This part joins a crane-like column to the cart that it stands on.

- Above: a steel pipe, 152 mm outside and 142 mm inside, upright on the common axis. Four gussets, 6 mm thick, reach out to 146 mm from the axis at 45, 135, 225 and 315 degrees.
- Below: a flat steel pad, 360 mm across, with a 260 mm hole in its middle. It has eight M12 tapped holes on a 310 mm circle, the first at 22.5 degrees and then every 45.
- Load: 3.6 kN m of tilt from any direction, 4.6 kN m in an overload test, plus about 2 kN of weight.
- The column must come off for transport.
- Indoors, dusty.
- 300 a year.

The pipe stands over the pad's 260 mm hole, so this plate has to carry the tilt outward to the bolts. The worst bolt pulls 4 x 3,600 / (8 x 0.31) = 5.8 kN, easy for an M12.

The plate is the harder case. Without gussets, each bolt would bend a strip about 60 mm wide over the 79 mm from bolt to pipe. In 12 mm plate that is some 320 MPa, too much for S235. With the gussets, two bolts flank each one and the load reaches the pipe through it, so 12 mm of S235 will do.

The outline is a 360 mm disc, which matches the pad and leaves 18 mm of steel outside the bolt holes. These are 13.5 mm, to take up the welded pad's errors. A 100 mm hole in the middle leaves a ledge inside the pipe. All of it is one laser cut with no machining.

The model, in CadQuery:

```python
"""Foot flange."""

import cadquery as cq

HOLE = {6: 6.6, 8: 9, 10: 10.5, 12: 13.5, 16: 17.5}  # for a screw of that size
FLANGE, FLANGE_T, BOLT_CIRCLE, BOLTS = 360, 12, 310, 8
FLANGE_BORE = 100

result = (
    cq.Workplane("XY")
    .circle(FLANGE / 2)
    .circle(FLANGE_BORE / 2)
    .polarArray(BOLT_CIRCLE / 2, 0.5 * 360 / BOLTS, 360, BOLTS)
    .circle(HOLE[12] / 2)
    .extrude(FLANGE_T)
)
```
